Background: a small door with a window protects a touch screen from oily hands and dust. The screen must be readable with the door shut.

Datum: middle of the door's opening; mm.

- The opening is 355 x 408, in a metal leaf 3 thick. The window lies against the leaf's rear face, and nothing may show in front.
- Behind the leaf, pivot blocks begin at x = 186.5, near the top and bottom corners. On the other side a latch body reaches to x = -188.5 at mid-height.
- The screen stands 34 behind the leaf's rear face.
- Somebody may push on the window with 100 N. It must not break or touch the screen.
- One per machine, 12 a year.

Glass could break into the screen, and acrylic cracks more easily under a knock, so the window is polycarbonate, routed from 4 mm sheet.

It laps the opening by 8 mm all round and measures 371 x 424 mm. That gives adhesive tape a full border to hold, with no screws to be seen. A wider lap is not free: the edge already passes the pivot blocks by 1 mm and the latch by 3 mm.

Supported at its edges, the sheet bows under a central 100 N by about 0.143 x 100 x 355² / (2,350 x 4³) = 12 mm. The screen is 30 mm behind its rear face, so it stays untouched. The push also pulls on the tape, with 100 / 12,500 = 0.008 MPa on average; whether its edge peels is to be tested. Corners are rounded to 4 mm.

The part in FreeCAD (millimetres):

```python
"""Window."""

import FreeCAD as App
import Part
from FreeCAD import Vector

window_t = 4
window_w, window_h, window_lap = 355, 408, 8

x, y = window_w / 2 + window_lap, window_h / 2 + window_lap
plate = Part.makeBox(2 * x, 2 * y, window_t, Vector(-x, -y, 0))
corners = [e for e in plate.Edges if e.BoundBox.ZLength > window_t / 2]

result = plate.makeFillet(4, corners)
Part.show(result)
```
